On a driverless tractor the front safety scanner hangs in a steel cradle. Each upright leg of the cradle meets the bumper's front sheet at a right angle, and this corner needs stiffening against sideways knocks, for which there is no rated load. The leg's outer face is 105 mm from the tractor's centreline, and a hood closes it off 277 mm above the floor. The bumper sheet starts at the leg and spans heights of 135 to 250 mm. A screw that holds the scanner's bracket sits with its 18 mm washer on the leg's outer face, 240 mm above the floor and 23 mm ahead of the bumper's face.

The stiffener may stand in front of the bumper sheet, but must not shade the scanner. The beam is 150 mm above the floor and starts on the centreline, 34 mm ahead of the bumper's face. It reaches 5° further back than straight sideways. Both legs need one: 300 pieces a year, for indoor use.

The beam limits the thickness and the position. At 130 mm from the centreline it passes 34 - 130 x tan 5° = 22.6 mm ahead of the bumper's face. A flat plate of 9.53 mm, laid against that face and reaching 25 mm out from the leg, stays 13 mm behind it.

To stiffen the corner, the plate is longer than the bumper sheet is high. It runs from 101 to 271 mm, so it has 170 mm of edge to weld along the leg, against the sheet's 115 mm. The screw's washer comes within 23 - 9 - 9.53 = 4.5 mm of the plate, too near for a 5 mm fillet. The weld is therefore left out from 230 to 250 mm, which leaves 150 mm. The plate ends 6 mm below the hood. Under the bumper it tapers from 25 to 8 mm, and its outer corners are rounded.

S235 welds readily to cradle and bumper steel. The part is laser cut with no bend or hole, and the same blank turned round serves the other leg.

CAD program (CadQuery, mm):

```python
"""Cradle gusset. x = 0 is the tractor's centreline and z = 0 the floor; the bumper's face is at y = -20, and -y points ahead."""

import cadquery as cq

T6 = 6.35
T10 = 9.53
SKIRT_TOP = 283
BUMPER_Y = -20
BUMPER_LOW = 135
CRADLE_HALF = 105
CRADLE_TOP = SKIRT_TOP - T6

gusset = (
    cq.Workplane("XZ", origin=(0, BUMPER_Y, 0))
    .polyline([
        (CRADLE_HALF, 101),
        (CRADLE_HALF + 8, 101),
        (130, BUMPER_LOW),
        (130, CRADLE_TOP - 6),
        (CRADLE_HALF, CRADLE_TOP - 6),
    ])
    .close()
    .extrude(T10)
)
gusset = gusset.edges("|Y and >X").edges("<Z").fillet(10)
gusset = gusset.edges("|Y and >X").edges(">Z").fillet(5)

result = gusset
```
